An armchair's sitter rests on this cushion, which lies on elastic webbing over a wooden box and also softens the box's front. From the box's lower front edge, the box runs 415 mm back and 478 mm across, its covered webbing lies 92 mm up, and the finished seat should be 130 to 160 mm up; the arms on either side lean forward 11° at the front, the back cushion leans away at 16°, and the outer cloth is stapled to a strip about 15 mm wide along the box's rear top edge. The sitter weighs up to 110 kg, the chair should stay light, and 2,000 cushions are needed a year.

The webbing does much of the springing, so the cushion can be thin and light: slab foam of 23 kg/m3, contour-cut to one profile and 478 mm wide. A mould would not pay at this volume.

It is 49 mm thick at its edges, and its top crowns by 8 mm, which keeps the cloth taut. At the front it continues down over the rail as a border, 12 mm thick at the bottom and 30 mm at the rail's top, so the seat leans forward at 11° like the arms. A 35 mm radius at the top edge spares the sitter's thighs.

The rear face leans back 16° to meet the back cushion. It starts 17 mm ahead of the box's rear edge, to leave the strip for the staples free, and its foot is a sharp corner. A 6 mm rounding there would spread 8 mm back over that strip and leave only 9 mm free, 6 mm less than the 15 mm needed.

CAD program (OpenSCAD, mm):

```openscad
// Seat pad, drawn on its side: x runs back, y up and z across. The box's lower front edge is at x = -270, y = 0.

$fn = 96;

HALF = 239;  // half width of the seat box
RAKE = 16;
FRONT_RAKE = 11;  // lean of the fronts of arms and seat
CLOTH = 1;  // thickness of the webbing, and of its cover
RAIL_H = 90;
FRONT_X = -270;
REAR_X = 145;
SEAT_H = 141;
SEAT_CROWN = 8;
SEAT_LIP = 12;
SEAT_LEDGE = 17;
SEAT_NOSE_R = 35;
SEAT_TAIL_R = 20;
ARC_STEPS = 32;

PAD_Z = RAIL_H + 2 * CLOTH;

front = FRONT_X - SEAT_LIP;
heel = [REAR_X - SEAT_LEDGE, PAD_Z];  // left sharp, to keep the strip for the staples free
nose = [front - SEAT_H * tan(FRONT_RAKE), SEAT_H];
tail = [heel.x + (SEAT_H - PAD_Z) * tan(RAKE), SEAT_H];

length = 2 * HALF;

// circle of the crowned top, through nose and tail
crown_r = pow(tail.x - nose.x, 2) / (8 * SEAT_CROWN) + SEAT_CROWN / 2;
crown_c = [(nose.x + tail.x) / 2, SEAT_H + SEAT_CROWN - crown_r];

// centre of a fillet between the crown and the line from p along d; n points into the pad
function fillet_centre(p, d, n, r) =
    let (q = p + r * n - crown_c, b = q * d)
    p + r * n + d * (sqrt(b * b - q * q + pow(crown_r - r, 2)) - b);

// direction of a point as seen from the centre of the crown
function crown_angle(p) = atan2(p.y - crown_c.y, p.x - crown_c.x);

function arc(c, r, a, b, first = 0, last = ARC_STEPS) = [
    for (i = [first:last])
        let (t = a + (b - a) * i / ARC_STEPS)
        c + r * [cos(t), sin(t)]
];

nose_c = fillet_centre([front, 0], [-sin(FRONT_RAKE), cos(FRONT_RAKE)],
                       [cos(FRONT_RAKE), sin(FRONT_RAKE)], SEAT_NOSE_R);
tail_c = fillet_centre(heel, [sin(RAKE), cos(RAKE)],
                       [-cos(RAKE), sin(RAKE)], SEAT_TAIL_R);
nose_a = crown_angle(nose_c);
tail_a = crown_angle(tail_c);

module seat_pad() {
    linear_extrude(height = length)
        polygon(concat(
            [[front, 0]],
            arc(nose_c, SEAT_NOSE_R, 180 + FRONT_RAKE, nose_a),
            arc(crown_c, crown_r, nose_a, tail_a, 1, ARC_STEPS - 1),
            arc(tail_c, SEAT_TAIL_R, tail_a, -RAKE),
            [heel, [FRONT_X, PAD_Z], [FRONT_X, 0]]
        ));
}

seat_pad();
```
